Wanted: a weather cover for a drone's battery bay, 500 a year. It stands on a flat floor; measure from the floor's centre and top face.

- Inside: a battery on a sled 174 mm wide, 72 mm high over its straps. Packs may be oversize or swollen by 8.4 mm in all. The sled leaves toward +y. Its rails reach x = ±97 and y = ±140.
- It carries three fans, 40 × 40 × 10 mm, with screw holes on a 32 mm square, each under a guard 54 mm across, and a slotted vent plate held by four M3 screws.
- It carries an M12 panel socket for an angled plug.
- The floor has M4 holes at (±137, ±50).
- Four leg clamps reach in to x = ±137, between 70 and 85 mm from the centre toward +y and −y alike. The legs lean inward above them: 89 mm above the floor they reach in to x = ±128, near y = ±76. The aircraft's belly is 184 mm above the floor. Of its fittings the leg sockets hang lowest, down to 127 mm above the floor near (±99, ±62).
- Sun, rain and knocks from students.

A large, thin, sunlit shell with many openings suits moulding in ASA, which keeps its colour and toughness outdoors. It is 256 × 304 mm, 287 mm wide over its feet, and 97 mm high, with 3 mm walls and 2° of draft.

Height follows from the pack. The fans hang under the roof and end 84 mm above the floor, and I put the door's lintel at 84 mm too. That is 12 mm over the straps, so a swollen pack with 8.4 mm extra still comes out. The door is 182 mm wide, 4 mm more than the sled on each side.

The door is cut through the sloping rear wall, where the mould's core shuts directly on the cavity, so the tool needs no slide. All other openings draw straight, among them three 38 mm fan holes, a 64 × 180 mm window under the vent plate, and the socket's hole. Four feet outside the walls take the M4 screws, clear of the leg clamps. The draft and the chamfer round the roof keep the hood 3 mm off the leaning legs.

The hood does not keep rain out. Its roof openings face up, under a belly that stops only steep rain, and the door stays open for the sled's handle and the pack's leads. Slanting rain reaches the pack and the fans, and a wet pack can short and burn. So I ask the designers who choose the pack and the fans for types that are proof against splashes from all sides, IPX4 or better, in the same sizes. The hood's shape suits them as it is: the door has no sill, so water that gets in can run out.

The model, in CadQuery:

```python
"""Bay hood."""

import math
import cadquery as cq

DRAFT = 0.6
INSERT_D, INSERT_L, BOSS_D = 4, 5, 8.5
HOOD = [(100, -152), (128, -112), (128, 112), (100, 152)]
HOOD_H, HOOD_WALL, HOOD_DRAFT, HOOD_CHAMFER = 97, 3, 2, 8
HOOD_DOOR = (182, 84)  # lintel and fans clear a pack that is 2 mm over size and has swollen by a tenth, with its straps lapped on top
HOOD_FEET = [(x, y) for x in (-137, 137) for y in (-50, 50)]
HOOD_RIB_Y, HOOD_RIB = 104, (7, 3, 50)
FANS = [(-70, -112), (70, -112), (78, -57)]  # fans and pack must be IPX4 or better, as roof and door let rain in
FAN_HOLES = 32
FAN_BORE = 38
VENT_SCREWS = [(x, y) for x in (-33, 33) for y in (-108, 88)]
VENT_WINDOW = (64, 180, -10)
BAY_SOCKET_AT = (100, 15)
PANEL_THREAD = 12


def tan(degrees):
    return math.tan(math.radians(degrees))


def both_sides(points):
    """An outline from its right half, which is listed from front to back."""
    return [*points, *((-x, y) for x, y in reversed(points))]


def outline(points, radius, inset=0.0):
    """A polygon with rounded corners, set in from the given points."""
    wire = cq.Wire.makePolygon([cq.Vector(x, y, 0) for x, y in points], close=True)
    if inset:
        wire = wire.offset2D(-inset, "intersection")[0]
    return wire.fillet2D(radius, wire.Vertices())


def hood_skin(inset):
    lean, top = tan(HOOD_DRAFT), HOOD_H - inset
    shoulder = HOOD_H - HOOD_CHAMFER - inset * 0.4
    levels = [(-inset, inset * (1 - lean)), (shoulder, inset + shoulder * lean), (top, inset * 0.4 + HOOD_H * lean + HOOD_CHAMFER)]
    wires = [outline(both_sides(HOOD), 10 - inset, step).translate(cq.Vector(0, 0, z)) for z, step in levels]
    return cq.Workplane(obj=cq.Solid.makeLoft(wires, True))


def hood_door():
    width, height = HOOD_DOOR
    return (
        cq.Workplane("XZ", origin=(0, HOOD[-1][1] + 2, 0))
        .polyline(both_sides([(width / 2 + 2, -4), (width / 2, height)]))
        .close()
        .extrude(18)
        .edges("|Y")
        .fillet(3)
    )


def fan_screws():
    return [(x + side * FAN_HOLES / 2, y + side * FAN_HOLES / 2) for x, y in FANS for side in (-1, 1)]


def hood_room():
    bosses = (
        cq.Workplane("XY", origin=(0, 0, HOOD_H - 8.5))
        .pushPoints(VENT_SCREWS)
        .circle(BOSS_D / 2)
        .extrude(8.5, taper=-1)
    )
    return hood_skin(HOOD_WALL).cut(bosses)


def make_bay_hood():
    feet = (
        cq.Workplane("XY")
        .pushPoints([(x - math.copysign(6, x), y) for x, y in HOOD_FEET])
        .slot2D(12 + 13, 13)
        .extrude(HOOD_WALL, taper=3)
    )
    ribs = (
        cq.Workplane("XY")
        .rarray(2 * HOOD[1][0], 2 * HOOD_RIB_Y, 2, 2)
        .rect(2 * HOOD_RIB[0], HOOD_RIB[1])
        .extrude(HOOD_RIB[2], taper=DRAFT)
    )
    hood = hood_skin(0).union(feet).union(ribs).cut(hood_room()).cut(hood_door())

    windows = (
        cq.Sketch()
        .push([(0, VENT_WINDOW[2])])
        .rect(*VENT_WINDOW[:2])
        .reset()
        .vertices()
        .fillet(6)
        .reset()
        .push(FANS)
        .circle(FAN_BORE / 2)
        .reset()
        .push([BAY_SOCKET_AT])
        .circle(PANEL_THREAD / 2 + 0.3)
        .reset()
    )
    roof = cq.Workplane("XY", origin=(0, 0, HOOD_H))
    hood = hood.cut(roof.placeSketch(windows).extrude(-HOOD_WALL, taper=3))

    hood = hood.copyWorkplane(roof).pushPoints(fan_screws()).hole(3.4, HOOD_WALL + 1)
    hood = hood.copyWorkplane(roof).pushPoints(VENT_SCREWS).hole(INSERT_D, INSERT_L + 1.5)
    return (
        hood.copyWorkplane(cq.Workplane("XY", origin=(0, 0, HOOD_WALL)))
        .pushPoints(HOOD_FEET)
        .hole(5, HOOD_WALL + 1)
    )


result = make_bay_hood()
```
